- Covers the cable trough in one arm of a small camera gimbal; comes off when a cable is replaced.
- Datum: axis of the round cap at the trough's end, in the arm's outer face; y along the trough.
- Trough: 9.6 wide, ends at y 26.5 with 1.1 corners. The arm's face is flat to y 22.3, then slopes inward by 36.5°.
- Round cap: Ø19.7.
- Two bosses with M1.4 threads at y 14.6 and 19.6, tops 0.8 under the face.
- A 2.4 cable lies under the cover, with 2.5 clear.
- Must end flush with the arm; carries only the press of a foam pad on the leads.
- Dry air, 5 to 40 °C. 1,000 a year.

A thin strip with a bend in it is awkward to hold for milling, while a mould gives the bend and the countersinks in one shot. Glass-filled nylon keeps it stiff at 0.8 mm, and it can't short a chafed wire.

The strip is 9.3 wide, which leaves 0.15 on each side in the trough. One end is hollowed to a radius of 10 round the cap; the other follows the slope and stops at y 26.35. Both faces bend together, so the wall stays 0.8 throughout and cools evenly.

Two countersunk holes let the screw heads lie flush. The gate sits on a small pad, Ø1.4, on the back of the sloping tail. Its mark is hidden there, and it lies beyond the bosses, where nothing has to seat.

The model, in CadQuery:

```python
"""Roll arm cover. The round cap's axis is the x axis; the outer face lies at x = -18 and looks toward -x. y runs along the trough."""

import math
import cadquery as cq

WALL = 1
WAY = 2.5  # clear for the camera's cable
FINE_CORNER = 1.1
SCREW_CLEAR = 1.6
SINK_D = 2.6
ARM_W = 12.7
ROLL_D = 22.4
ROLL_RIM = 31.5
COVER_T = 0.8
COVER_PLAY = 0.15
PITCH_HUB_END = -9.9
PITCH_D = 21.7
PITCH_BACK = -18
ELBOW_FROM = 22.3
ELBOW_ANGLE = math.degrees(math.atan2(-PITCH_BACK - ROLL_D / 2, ROLL_RIM - ELBOW_FROM))
TROUGH_W = 9.6
TUNNEL_FROM = 24
TROUGH_END = TUNNEL_FROM + WAY
ROLL_COVER_MID, ROLL_COVER_PITCH = 17.1, 5
ROLL_COVER_SCREWS = [(0, ROLL_COVER_MID + side * ROLL_COVER_PITCH / 2) for side in (-1, 1)]
GATE_AT, GATE_D = TROUGH_END - WALL, 1.4
PITCH_CAP_D = PITCH_D - 2 * WALL
PITCH_JOINT = cq.Plane(origin=(PITCH_HUB_END, 0, 0), xDir=(0, 0, 1), normal=(-1, 0, 0))


def elbow_outline(inset=0):
    """All that lies inside the roll arm's outer faces, seen from above."""
    slant = math.radians(ELBOW_ANGLE)
    x, y = PITCH_BACK + inset, ELBOW_FROM - inset * math.tan(slant / 2)
    return (
        cq.Workplane("XY")
        .polyline([(x, -PITCH_D), (ROLL_D, -PITCH_D), (ROLL_D, y + ROLL_D), (x + ROLL_D * math.tan(slant), y + ROLL_D), (x, y)])
        .close()
    )


cover = (
    cq.Workplane(PITCH_JOINT)
    .center(0, (TROUGH_END - COVER_PLAY) / 2)
    .rect(TROUGH_W - 2 * COVER_PLAY, TROUGH_END - COVER_PLAY)
    .extrude(PITCH_HUB_END - PITCH_BACK)
    .edges("|X and >Y")
    .fillet(FINE_CORNER)
    .cut(cq.Workplane(PITCH_JOINT).circle(PITCH_CAP_D / 2 + COVER_PLAY).extrude(PITCH_HUB_END - PITCH_BACK))
    .cut(elbow_outline(COVER_T).extrude(ARM_W, both=True))
)

# the gate's pad, on the back of the tail
pad = (
    cq.Workplane("YZ", origin=(cover.val().BoundingBox().xmax, GATE_AT, 0))
    .circle(GATE_D / 2)
    .extrude(-2 * COVER_T)
)

cover = (
    cover.union(pad)
    .intersect(elbow_outline().extrude(ARM_W, both=True))
    .copyWorkplane(cq.Workplane(PITCH_JOINT).workplane(offset=PITCH_HUB_END - PITCH_BACK))
    .pushPoints(ROLL_COVER_SCREWS)
    .cskHole(SCREW_CLEAR, SINK_D, 90, depth=COVER_T)
)

result = cover
```
